Lower body of a folding quadcopter. Datum on the centre line: x aft, z up, mm.

- Front arm hinges: 8 mm keyed spindles at (-97, ±45, 12), axis leaning 9° outward at the top, folding 104°.
- Rear: 9 mm spindles at (20, ±47, -12), axis nearly level, outer end 17° forward, folding 180°. Chassis and arms form the stops.
- Each rotor lifts 5.3 N, 150 mm from its hinge.
- Power module from behind: nose 49.4 wide, z -3 to 32.5, front end at x = -40; latches at both sides. Its base, 60 wide, lies under the belly from x = 7 aft, and reaches up to z = -25.3.
- Boards' undersides at z = 39; screws 60 x 41 about x = -86, 63 x 43 about x = -5.
- Roof shell above a line from (-180, 39.5) to (50, 36).
- Camera: pan axis x = -148, 22 mm neck swaying 1.5 mm on four dampers, swing radius 48, stops at ±65°.
- Sensor cover under the belly, x -68 to 3.
- Tether: 8 N at (-7, 0, -34).

Outdoors, light. 200 a year.

Everything here has to line up with everything else, so I make it one piece. Sintered PA12 allows that: camera bay, module sleeve and arm slots undercut each other, and a mould would need many slides for 200 a year.

The skin is 1.4 mm. A deck of the same thickness roofs the module's sleeve and stiffens the body; bosses lift the boards to z = 39. Local shoulders take the front hinges, 21 mm knuckles the rear ones. Their seats are reamed 0.1 mm under the spindles for a press fit, and masked when the body is painted.

The front slots' own walls stop the arms; at the rear a lug runs in the arm's groove. A window beside each front hinge passes the wires.

The camera's bay has a 50 mm radius, its neck a 25 mm hole, and a slot in the ceiling ends the pan at 65°.

The tether's eye hangs from a web 3 mm thick and 8.5 mm high that runs to both flanks: 8 x 72 / 4 = 144 N·mm on 36 mm³ is 4 MPa.

The part in CadQuery (millimetres):

```python
"""Chassis."""

import math
import cadquery as cq

X, Y, Z = cq.Vector(1, 0, 0), cq.Vector(0, 1, 0), cq.Vector(0, 0, 1)
SIDES = (-1, 1)
PRESS = 0.1
SKIN = 1.4
FUSELAGE = (  # x, top, then (y, z) of roof edge, cheek, seam, waist, flank and belly edge, and the belly's z
    (-171, 54, (15, 53.5), (22, 49), (23, 39), (20, 26), (20, -16), (13, -29), -29),
    (-167, 58, (19, 57), (28, 51), (29.5, 38), (26, 26), (26, -17), (18, -29), -29),
    (-158, 60, (22, 59), (34, 53), (35.5, 38), (31, 26), (31, -18), (23, -29), -29),
    (-140, 62.5, (24, 61), (38, 54), (40, 37), (34, 26), (35, -19), (27, -29), -29),
    (-118, 64, (25, 62.5), (40, 54), (42, 37), (36, 26), (37, -20), (29, -29), -29),
    (-88, 65, (25, 63), (40, 53), (42, 37), (36, 26), (37, -20), (29, -29), -29),
    (-64, 64, (23, 62), (40, 44), (41.5, 36), (34.5, 25), (36, -17), (29, -25), -25),
    (-30, 62, (21, 60), (39, 43), (40, 36), (33.5, 25), (36, -17), (29, -25), -25),
    (-6, 59, (22, 57.5), (38, 43), (39.5, 36), (33.5, 25), (36, -17), (29, -25), -25),
    (12, 56, (26, 54.5), (37.5, 47), (39, 36), (34, 25), (36, -17), (29, -25), -25),
    (33, 52.5, (28, 51.5), (37, 46), (38.5, 36), (35, 25), (35.5, -17), (29, -25), -25),
    (41, 50, (25, 49), (33, 44), (34, 35), (33, 25), (33, -15), (27, -22), -22))
FRONT_SHOULDER = (  # its cheek leans in, and stays outside the rotor's disc
    (-124, 26, (26, 26), (32, 19), (32, 6), (26, 1), 1),
    (-113, 31, (35, 31), (43, 23), (46, 1), (39, -4), -4),
    (-98, 32, (37, 32), (52, 23), (55, -3), (48, -7), -7),
    (-80, 30, (35, 30), (48, 20), (48, 2), (41, -3), -3),
    (-60, 24, (26, 24), (31, 20), (31, 11), (26, 8), 8))
REAR_SHOULDER = (
    (-10, 8, (26, 8), (32, 4), (32, 1), (28, -1), -1),
    (8, 14, (32, 14), (45, 5), (46, 1), (43, -1), -1),
    (26, 16, (33, 16), (48, 6), (49, 1), (46, -1), -1),
    (40, 13, (31, 13), (42, 5), (43, 1), (40, -1), -1))
SHELL_SEAM = ((-180, 39.5), (50, 36))
BAY_CEILING, BAY_R = ((-180, 36.5), (-140, 35), (-124, 29), (-95, 27)), 50
DECK_Z, BOARD_SEAT = 33, 39
SLEEVE_X, SLEEVE_Y, SLEEVE_FLOOR = -40, 25, -3  # the module's bay
SHELL_SCREWS, SHELL_SCREW_Y = ((-122, 34), (-45, 32.5), (19, 32)), 34
FISHEYE, FISHEYE_WAY, FISHEYE_D = cq.Vector(-166, -33, 48), cq.Vector(-0.6, -0.8, 0), 14
BELLY_Z, BELLY_X, BELLY_SCREWS = -25.5, (-68, 3), ((-63, -20), (-63, 20), (-2, -20), (-2, 20))
BELLY_BAY = (-59, -13)
NOSE_SLOT = ((-167.5, -162), (-14, 14))
FLANK_HOLE = (-109, -9)
SMALL_HOLE = 2.6
COMPUTER_X = -86
COMPUTER_SIZE = (68, 48)
ESC_X = -5
ESC_SIZE = (70, 50)
LATCH = (33, 20)
WIRE_WAYS, GROMMET_HOLE = ((-63, -29), (-63, 29), (6, -29.6), (6, 29.6)), 6  # through the deck to the arms
BELLY_EYE, BELLY_LUG = cq.Vector(-7, 0, -34), (8, 4)  # the tether pulls under the middle of the rotors
FRONT_HINGE = cq.Vector(-97, -45, 12)
FRONT_MOTOR = cq.Vector(-158, -177, -3)
REAR_HINGE = cq.Vector(20, -47, -12)
REAR_MOTOR = cq.Vector(129, -158, -12)
FRONT_WAY, REAR_WAY = (FRONT_MOTOR - Z * 7 - FRONT_HINGE).normalized(), (REAR_MOTOR - Z * 7 - REAR_HINGE).normalized()
FRONT_FOLDED, REAR_FOLDED = cq.Vector(1, -0.2, 0.02).normalized(), cq.Vector(-1, -0.2, 0).normalized()
FRONT_FOLDS = math.degrees(FRONT_WAY.getAngle(FRONT_FOLDED))
ARM_ROOT = 16
KNUCKLE_HEIGHT = 14
FRONT_CARTRIDGE, REAR_CARTRIDGE, LEAD_IN = (8, 7), 9, 0.4  # spindle and barrel of the detent hinges
WIRE_WINDOW = ((20, 150), (20, 205), (17, 245), (10, 262))  # from the fuselage to a front knuckle, by radius and angle; the folded arm's own opening for the wires still overlaps it by 60 degrees
HINGE_KEY, HINGE_KEY_ANGLE = (2, 1.2), 290  # clocks the front detents
HINGE_SCREW_Z = (-11, 2.2)
HINGE_SCREW_R = 8.3
PAN = cq.Vector(-148, 0, 34)
PAN_MOTOR = (20, 10)
PAN_HOLE, PAN_SWAY, PAN_STOP = 25, 1.5, 65  # in the bay's ceiling, the room for the lugs to sway on the dampers, and the angle at which they stop
PAN_LUG = ((10.5, 15), (8, 22), (-5, 3.5))  # one each side of the pan arm's cable groove: radii, angles and heights
DAMPERS, DAMPER_HEIGHT = ((-6, -17), (-6, 17), (16, -17), (16, 17)), 6
BAY_Z = 22
PLANES = {"y": ("XZ", -1), "z": ("XY", 1)}  # and which way the axis runs along the plane's normal


def polar(r, angle):
    return r * math.cos(math.radians(angle)), r * math.sin(math.radians(angle))


def square(a, b=None):
    """The four corners of a rectangle about the origin."""
    return [(u * a / 2, v * (b or a) / 2) for u in SIDES for v in SIDES]


def facing(at, way, x=None):
    """The place whose z points along way."""
    way = cq.Vector(way).normalized()
    return cq.Location(cq.Plane(at, x or (X if abs(way.z) > 0.999999 else Z.cross(way)), way))


def turn(angle):
    return cq.Location((0, 0, 0), (0, 0, 1), angle)


def placed(body, at):
    return cq.Workplane(obj=body.val().moved(at))


def other_side(v):
    return cq.Vector(v.x, -v.y, v.z)


def outline(sketch, points):
    """A closed wire on a workplane through corners (u, v) or (u, v, radius)."""
    corners, ends = [cq.Vector(*p[:2]) for p in points], []
    for k, (p, corner) in enumerate(zip(points, corners)):
        back, on = (corners[k - 1] - corner).normalized(), (corners[(k + 1) % len(points)] - corner).normalized()
        r, half = p[2] if len(p) > 2 else 0, back.getAngle(on) / 2
        ends.append((corner + back * (r / math.tan(half)), corner + (back + on).normalized() * (r / math.sin(half) - r), corner + on * (r / math.tan(half))))
    last = ends[-1][2]
    sketch = sketch.moveTo(last.x, last.y)
    for a, mid, b in ends:
        if (a - last).Length > 1e-6:
            sketch = sketch.lineTo(a.x, a.y)
        if (a - b).Length > 1e-6:
            sketch = sketch.threePointArc((mid.x, mid.y), (b.x, b.y))
        last = b
    return sketch.close()


def rectangle(us, vs, r=0):
    return [(us[0], vs[0], r), (us[1], vs[0], r), (us[1], vs[1], r), (us[0], vs[1], r)]


def about(centre, size):
    return centre - size / 2, centre + size / 2


def prism(axis, points, span, at=cq.Location()):
    """An outline extruded along an axis; its corners are (x, z) or (x, y)."""
    plane, way = PLANES[axis]
    sketch = outline(cq.Workplane(plane).workplane(offset=way * min(span)), points)
    return placed(sketch.extrude(way * abs(span[1] - span[0])), at)


def block(xs, ys, zs, r=0, at=cq.Location()):
    return prism("z", rectangle(xs, ys, r), zs, at)


def rounds(points, way, d, length, at=cq.Location()):
    """Round bosses, or holes, from each point along way."""
    boss = cq.Solid.makeCylinder(d / 2, length)
    return cq.Workplane().newObject([boss.moved(at * facing(p, way)) for p in points]).combine()


def level(points, z):
    return [(x, y, z) for x, y in points]


def turned(profile, at=cq.Location()):
    """A profile of (radius, z) or (radius, z, corner radius) revolved about z."""
    return placed(outline(cq.Workplane("XZ"), profile).revolve(360, (0, 0, 0), (0, 1, 0)), at)


def sector(radii, angles, zs, at=cq.Location()):
    """A part of a ring."""
    ring = outline(cq.Workplane("XZ"), rectangle(radii, zs)).revolve(angles[1] - angles[0], (0, 0, 0), (0, 1, 0))
    return placed(ring, at * turn(angles[0]))


def beside(points, gap):
    """The closed polyline that runs at a gap to the left of this one."""
    points, out = [cq.Vector(*p) for p in points], []
    for k, p in enumerate(points):
        lefts = [Z.cross(run).normalized() for run in (p - points[k - 1], points[(k + 1) % len(points)] - p)]
        mitre = (lefts[0] + lefts[1]).normalized()
        out.append((p + mitre * (gap / mitre.dot(lefts[0]))).toTuple()[:2])
    return out


def eased(rows, count, along=(0, 1, 3)):
    """Rows at even steps, on curves that pass through the given ones and never overshoot them."""
    steps = [math.hypot(*(b[k] - a[k] for k in along)) for a, b in zip(rows, rows[1:])]
    rates = [[(v - u) / h for u, v in zip(a, b)] for a, b, h in zip(rows, rows[1:], steps)]
    slopes = [rates[0], *([2 * p * q / (p + q) if p * q > 0 else 0 for p, q in zip(a, b)] for a, b in zip(rates, rates[1:])), rates[-1]]
    out = []
    for i in range(count):
        s, k = i * sum(steps) / (count - 1), 0
        while k < len(steps) - 1 and s > steps[k]:
            s, k = s - steps[k], k + 1
        t, h = s / steps[k], steps[k]
        out.append([(1 + 2 * t) * (1 - t) ** 2 * a + t * (1 - t) ** 2 * h * p + t * t * (3 - 2 * t) * b + t * t * (t - 1) * h * q
                    for a, b, p, q in zip(rows[k], rows[k + 1], slopes[k], slopes[k + 1])])
    return out


def hull(rows, wall=0, count=22, blend=0.25):
    """A creased, symmetric body along x through rows (x, top, (y, z), ..., bottom), or with a wall the room inside it."""
    flat = eased([(r[0], r[1], *r[3], *r[2], *(v for p in r[4:-1] for v in p), r[-1]) for r in rows], count)
    sections = []
    for r in flat[1:-1] if wall else flat:
        half = [r[4:6], r[2:4], *zip(r[6:-1:2], r[7:-1:2])]
        corners = beside([(0, r[1]), *((-y, z) for y, z in half), (0, r[-1] - 0.05), *half[::-1]], wall)
        points, edges = [cq.Vector(r[0], y, z) for y, z in corners], []
        for a, b, c in zip(points[-1:] + points, points, points[1:] + points[:1]):
            edges += [cq.Edge.makeBezier([b + (a - b) * blend, b, b + (c - b) * blend]),
                      cq.Edge.makeLine(b + (c - b) * blend, c + (b - c) * blend)]
        sections.append(cq.Wire.assembleEdges(edges))
    return cq.Workplane(obj=cq.Solid.makeLoft(sections))


FRONT_FOLD = facing(FRONT_HINGE, FRONT_WAY.cross(FRONT_FOLDED), FRONT_WAY)  # z is the hinge's axis, x the open arm
REAR_FOLD = facing(REAR_HINGE, REAR_WAY + REAR_FOLDED, REAR_WAY - REAR_FOLDED)
REAR_FACE, REAR_KNUCKLE_R = -7, 10.5  # where the rear knuckle meets the chassis, along its axis
REAR_LUG = ((6.3, 9.3), (90, 150), (REAR_FACE - 1, REAR_FACE + 4.5))  # bears the open arm's thrust: radii, angles and length
FISHEYE_SEATS = [facing(flip(FISHEYE), flip(FISHEYE_WAY)) for flip in (cq.Vector, other_side)]
COMPUTER_SCREWS = square(COMPUTER_SIZE[0] - 8, COMPUTER_SIZE[1] - 7)
ESC_SCREWS = square(ESC_SIZE[0] - 7, ESC_SIZE[1] - 7)


def gimbal_bay(grow=0):
    """The room under the nose in which the gimbal swings."""
    return (
        rounds([(PAN.x, 0, -40)], Z, 2 * (BAY_R + grow), 90)
        .union(block((-190, PAN.x + 28 + grow), (-60, 60), (-40, 50)))
        .intersect(prism("y", [*((x, z + grow) for x, z in BAY_CEILING), (-95, -40), (-180, -40)], (-60, 60)))
    )


def fisheye_pod(seat, size):
    return turned([(0, 0), (FISHEYE_D / 2 + 1, 0), (size, -3.5, 4), (size, -13, 6), (size - 5, -21), (0, -21)], seat)


def keyway(d, zs, at):
    return block((0, d / 2 + HINGE_KEY[1] + 0.2), about(0, HINGE_KEY[0] + 0.1), zs, at=at * turn(HINGE_KEY_ANGLE))


def hinge_screw_hole(z, at):
    """From below into a rear hinge's cartridge."""
    return turned([(0, 0), (1.1, 0), (1.1, HINGE_SCREW_R), (2.2, HINGE_SCREW_R), (2.2, 18), (0, 18)], at * facing((0, 0, z), -Y))


def lead_in(d, place):
    """A chamfer at the mouth of a bore that runs along z."""
    return turned([(0, -0.1), (d / 2 + LEAD_IN + 0.1, -0.1), (d / 2 - 0.1, LEAD_IN + 0.1), (0, LEAD_IN + 0.1)], place)


def front_arm_slot():
    """What the front arm sweeps; its two walls are the stops."""
    half = ARM_ROOT / 2
    swing = [(0, -half), (40, -half), polar(60, 30), polar(60, 80),
             *((turn(FRONT_FOLDS) * cq.Location((x, half, 0))).toTuple()[0][:2] for x in (50, 0))]
    return (
        prism("z", swing, about(0, KNUCKLE_HEIGHT + 0.5), FRONT_FOLD)
        .union(rounds([(0, 0, -KNUCKLE_HEIGHT / 2 - 0.25)], Z, ARM_ROOT + 1.2, KNUCKLE_HEIGHT + 0.5, FRONT_FOLD))
        .union(rounds([(0, 0, -25)], Z, FRONT_CARTRIDGE[0] - PRESS, 25, FRONT_FOLD))
        .union(turned([(0, -26), (5, -26), (5, -16.5), (3.5, -15), (0, -15)], FRONT_FOLD))  # lead-in
        .union(keyway(FRONT_CARTRIDGE[0], (-25, 0), FRONT_FOLD))
        .union(rounds([(0, 0, 0)], Z, 3, KNUCKLE_HEIGHT / 2 + 4, FRONT_FOLD))
        .union(prism("z", [(0, 0), *(polar(*corner) for corner in WIRE_WINDOW)], (-3, 3), FRONT_FOLD))
    )


seats = [(COMPUTER_X + x, y) for x, y in COMPUTER_SCREWS] + [(ESC_X + x, y) for x, y in ESC_SCREWS]
dampers = [(PAN.x + x, y) for x, y in DAMPERS]

# the deck, the module's sleeve and the bosses for the shell's and belly cover's screws
frame = (
    block((-125, 40), (-45, 45), (DECK_Z, DECK_Z + SKIN))
    .union(block((SLEEVE_X - 2, 40), about(0, 2 * (SLEEVE_Y + SKIN)), (SLEEVE_FLOOR - SKIN, DECK_Z)))
    .union(rounds(level(BELLY_SCREWS, BELLY_Z), Z, 5.5, 7))
    .union(block(about(BELLY_EYE.x, 3), (-40, 40), (BELLY_Z, -17)))  # carries the tether's pull to the flanks
)
for side in SIDES:
    frame = frame.union(rounds([(x, side * 31, z) for x, z in SHELL_SCREWS], Y * side, 7, 14))

# ways for wires and air
ways = block((-51, -43), (-14, 14), (30, 40), r=2).union(rounds(level(WIRE_WAYS, 30), Z, GROMMET_HOLE, 10))
for side in SIDES:
    ways = ways.union(block((-87, -69), (side * 25, side * 33), (30, 40), r=2))
    ways = ways.union(block((-15, 0), (side * 26.4, side * 32.5), (30, 40), r=2))
frame = frame.cut(ways)

chassis = (
    cq.Workplane()
    .add(hull(FUSELAGE))
    .add(hull(FRONT_SHOULDER, count=10))
    .add(hull(REAR_SHOULDER, count=8))
    .add(fisheye_pod(FISHEYE_SEATS[0], 12))
    .add(fisheye_pod(FISHEYE_SEATS[1], 12))
    .add(block(BELLY_X, (-25, 25), (BELLY_Z, -20), r=5))
    .combine()
)
above_seam = prism("y", [*SHELL_SEAM, (50, 100), (-180, 100)], (-80, 80))
room = hull(FUSELAGE, SKIN).cut(gimbal_bay(SKIN).add(frame))
chassis = chassis.cut(gimbal_bay().add(above_seam).add(room))

fittings = (
    turned([(0, -17), (REAR_KNUCKLE_R, -17), (REAR_KNUCKLE_R, REAR_FACE), (0, REAR_FACE)], REAR_FOLD)
    .union(sector(*REAR_LUG, REAR_FOLD))
    .mirror("XZ", union=True)
    .union(rounds(level(seats, DECK_Z + 0.5), Z, 5, BOARD_SEAT - DECK_Z - 0.5))
    .union(prism("y", rectangle(about(BELLY_EYE.x, BELLY_LUG[0]), (BELLY_EYE.z - 4, -20), 3), about(BELLY_EYE.y, BELLY_LUG[1])))  # takes the tether's clip
)
for (x, y), floor in zip(dampers, (35.9, 35.9, 32.4, 32.4)):
    fittings = fittings.union(rounds([(x, y, floor)], Z, 7.4, PAN.z + PAN_MOTOR[1] - DAMPER_HEIGHT - floor))
chassis = chassis.union(fittings)

# what is cut on each side
side = (
    front_arm_slot()
    .union(rounds([(0, 0, REAR_FACE)], -Z, REAR_CARTRIDGE - PRESS, 14, REAR_FOLD))
    .union(lead_in(REAR_CARTRIDGE - PRESS, REAR_FOLD * facing((0, 0, REAR_FACE), -Z)))
    .union(hinge_screw_hole(HINGE_SCREW_Z[0], REAR_FOLD))
    .union(rounds([(FLANK_HOLE[0], -45, FLANK_HOLE[1])], Y, SMALL_HOLE, 18))
    .union(prism("y", [(50, LATCH[1] - 7.5), (LATCH[0] - 7.5, LATCH[1] - 7.5, 7.4), (LATCH[0] - 7.5, LATCH[1] + 7.5, 7.4), (50, LATCH[1] + 7.5)], (-20, -50)))
    .union(block((11, 19.6), (-20, -28), about(LATCH[1], 11)))  # the latch catches here
)
for x, z in SHELL_SCREWS:
    side = side.union(block(about(x, 6.6), (-26.4, 1.5 - SHELL_SCREW_Y), (z - 3.3, 45)))
    side = side.union(turned([(0, -2), (1.2, -2), (1.2, 0), (2.3, 0), (2.3, 10), (0, 10)], facing((x, -SHELL_SCREW_Y, z), -Y)))
side = side.union(prism("y", [(-96, -9, 1), (-84, -9, 2), (-81, -16, 2), (-86, -20.5, 2), (-93, -20.5, 2)], (-30, -40)))  # air inlets
for x in (-12, 1):
    side = side.union(prism("y", [(x - 2, -7), (x + 2, -7), (x + 4, -16), (x, -16)], (-30, -40)))

(inner, outer), (_, edge), _ = PAN_LUG
middle = (
    block((SLEEVE_X, 50), (-SLEEVE_Y, SLEEVE_Y), (SLEEVE_FLOOR, DECK_Z))
    .union(block((SLEEVE_X - 3, SLEEVE_X), about(0, 22.1), about(BAY_Z, 8.1)))  # takes the bay's connector
    .union(block(BELLY_BAY, (-19, 19), (-30, -20), r=3))
    .union(block(*NOSE_SLOT, (30, 45), r=2))  # air inlet
    .union(rounds(level(seats, BOARD_SEAT), -Z, 1.7, BOARD_SEAT - DECK_Z))
    .union(rounds(level(BELLY_SCREWS, BELLY_Z), Z, 1.7, 7))
    .union(rounds(level(dampers, 45), -Z, 3, 15))
    .union(rounds(level(dampers, PAN.z + PAN_MOTOR[1] - DAMPER_HEIGHT - 2), -Z, 5, 8))
    .union(rounds([(PAN.x, 0, 25)], Z, PAN_HOLE, 20))
    .union(sector((inner, outer + PAN_SWAY), about(0, 2 * (PAN_STOP + edge)), (25, 45), cq.Location((PAN.x, 0, 0))))  # the pan arm's lugs run in this slot, whose ends are the stops
    .union(rounds([BELLY_EYE - Y * BELLY_LUG[1]], Y, 3, 2 * BELLY_LUG[1]))
)

result = chassis.cut(middle).cut(side).cut(side.mirror("XZ"))
```
